We need the rear closure of a flameproof motor, which also takes its two cables. Zero is the housing's rear face, plus is rearward.

The housing is 70 square with a 61 H7 bore 36 deep, M5 threads on a 75 circle at 45°, and a 3 mm dowel at (30.5, -17.5), 4 proud. Inside, a round board of 52 mm lies at -14, and its terminals reach +1.6; the cable cores need about 15 mm above them for their loops. Each cable has an M20 x 1.5 gland with a 15 mm thread and a 26 mm collar. An M4 earth screw is needed outside.

The case is tested at 15 bar. Gas group IIB asks for a joint at least 12.5 long behind any seal. Hoses and paint mist reach it (IP65). The motor stands in an 80 mm square bay. We build 600 a year.

Two M20 threads set the floor: 13 mm gives more than eight pitches of 1.5. The entries lie 33 apart, so the 26 mm collars clear each other by 7 mm and stay within the 70 mm square.

At 600 a year it is turned from 6061 bar, then squared and drilled; a casting would need a tool and could leak. The spigot, 60.92 in the 61 bore, is 17.5 long. With the O-ring groove near its root, 13.5 mm of plain joint remains.

The chamber is 54 across, 1 mm clear of the board all round, and ends at +17, 15 mm above the terminals. The test pushes with 1.5 × π/4 × 61² = 4.4 kN, or 1.1 kN for each of four M5 screws. They pass outside the joint, and the earth thread is blind, so no screw opens the chamber. Paint protects the outside, but a 10 mm spot round the earth thread stays bare, or the earth screw would not make contact. Spigot, front face and threads stay bare too.

The part in build123d (millimetres):

```python
"""Rear cover. The housing's rear face, the brief's zero, lies at z = 160 here; z runs rearward."""

from math import cos, radians, sin, tan
from build123d import *

FRAME = 70
CORNER_D = 93  # the cover's turned corners
HOUSING_END = 160
COVER_END = 190
EDGE, LEAD_IN = 0.3, 0.5
MOUNT_PCD = 75
PITCH = {3: 0.5, 4: 0.7, 5: 0.8}
CLEARANCE = {3: 3.4, 4: 4.5, 5: 5.5}
COUNTERBORE = {3: 5.8, 4: 7.5, 5: 9.5}
DRILL_PAST = 2  # drilled depth beyond a blind thread
COVER_SCREW_SEAT = 184.5
SMALL_THREAD_L = 8
DOWEL_L = 8
DOWEL_REAM_D = 2.98
DOWEL_DRILL_D = 2.8
DOWEL_SLIP_D = 3.3
DOWEL_HOLE_L = 5.5
DOWEL = (30.5, -17.5)
REAR_BORE_D = 61
REAR_SPIGOT_L = 17.5
COVER_PLAY = 0.08
ORING_GROOVE_W = 2.15
ORING_GROOVE_DEPTH = 1.15
ORING_LAND = 1.3
OUTER_EARTH = (-30, 0)
CHAMBER_D, CHAMBER_END = 54, 177
GLAND_D = 20
GLAND_Y = 16.5
UP = (Align.CENTER, Align.CENTER, Align.MIN)


def level(z):
    return Plane.XY.offset(z)


def polar(radius, angle, aside=0):
    a = radians(angle)
    return radius * cos(a) - aside * sin(a), radius * sin(a) + aside * cos(a)


def circle_of(pcd, count, start=0):
    return [polar(pcd / 2, start + 360 * k / count) for k in range(count)]


MOUNT_HOLES = circle_of(MOUNT_PCD, 4, 45)
GLANDS = [(0, -GLAND_Y), (0, GLAND_Y)]


def broken(corners):
    """(diameter, z) points; a third number chamfers that corner."""
    points = []
    for k, (d, z, *edge) in enumerate(corners):
        if not edge:
            points.append((d, z))
            continue
        for other in (corners[k - 1], corners[(k + 1) % len(corners)]):
            way = Vector((other[0] - d) / 2, other[1] - z).normalized() * edge[0]
            points.append((d + 2 * way.X, z + way.Y))
    return points


def half_section(corners):
    """The sketch of a turned piece."""
    with BuildSketch(Plane.XZ) as section:
        with BuildLine():
            Polyline([(d / 2, z) for d, z in broken(corners)], close=True)
        make_face()
    return section.sketch


def groove(d, floor_d, z, width):
    return [(d, z), (floor_d, z), (floor_d, z + width), (d, z + width)]


def drill_point(d):
    return d / 2 / tan(radians(70))


def tapped_holes(size, places, z, length, way):
    """Blind threads from the face at z; way is 1 rearward, -1 forward."""
    core, bottom = size - PITCH[size], z + way * (length + DRILL_PAST)
    with BuildPart() as hole:
        revolve(half_section([(0, z), (size, z), (size, z + way * length), (core, z + way * length),
                              (core, bottom), (0, bottom + way * drill_point(core))]), Axis.Z)
    return [Pos(*place) * hole.part for place in places]


def dowel_hole(place, z, way, tight):
    """Reamed for the pressed half of a dowel, or drilled for its free half."""
    seat, bottom = z + way * DOWEL_L / 2, z + way * DOWEL_HOLE_L
    wall = [(DOWEL_REAM_D, z), (DOWEL_REAM_D, seat), (DOWEL_DRILL_D, seat), (DOWEL_DRILL_D, bottom)] if tight else [(DOWEL_SLIP_D, z), (DOWEL_SLIP_D, bottom)]
    with BuildPart() as hole:
        revolve(half_section([(0, z), *wall, (0, bottom + way * drill_point(wall[-1][0]))]), Axis.Z)
    return Pos(*place) * hole.part


def screw_holes(size, places, face, seat, end):
    """Counterbored clearance holes from face to end; the head bears at seat."""
    with BuildPart() as hole:
        revolve(half_section([(0, face), (COUNTERBORE[size], face), (COUNTERBORE[size], seat),
                              (CLEARANCE[size], seat), (CLEARANCE[size], end), (0, end)]), Axis.Z)
    return [Pos(*place) * hole.part for place in places]


REAR_SPIGOT_D, REAR_SPIGOT_START = REAR_BORE_D - COVER_PLAY, HOUSING_END - REAR_SPIGOT_L
REAR_ORING_D, REAR_ORING_Z = REAR_BORE_D - 2 * ORING_GROOVE_DEPTH, HOUSING_END - ORING_LAND - ORING_GROOVE_W

with BuildPart() as cover:
    revolve(half_section([
        (0, CHAMBER_END), (CHAMBER_D, CHAMBER_END), (CHAMBER_D, REAR_SPIGOT_START, LEAD_IN), (REAR_SPIGOT_D, REAR_SPIGOT_START, LEAD_IN),
        *groove(REAR_SPIGOT_D, REAR_ORING_D, REAR_ORING_Z, ORING_GROOVE_W), (REAR_SPIGOT_D, HOUSING_END),
        (CORNER_D, HOUSING_END, EDGE), (CORNER_D, COVER_END, LEAD_IN), (0, COVER_END)]), Axis.Z)
    Box(FRAME, FRAME, COVER_END, align=UP, mode=Mode.INTERSECT)
    add(screw_holes(5, MOUNT_HOLES, COVER_END, COVER_SCREW_SEAT, HOUSING_END), mode=Mode.SUBTRACT)
    add(tapped_holes(4, [OUTER_EARTH], COVER_END, SMALL_THREAD_L, -1), mode=Mode.SUBTRACT)
    add(dowel_hole(DOWEL, HOUSING_END, 1, tight=False), mode=Mode.SUBTRACT)
    with BuildSketch(level(CHAMBER_END)):
        with Locations(*GLANDS):
            Circle(GLAND_D / 2)  # cable entries M20 x 1.5, EN 60423
    extrude(amount=COVER_END - CHAMBER_END, mode=Mode.SUBTRACT)

result = cover.part
```
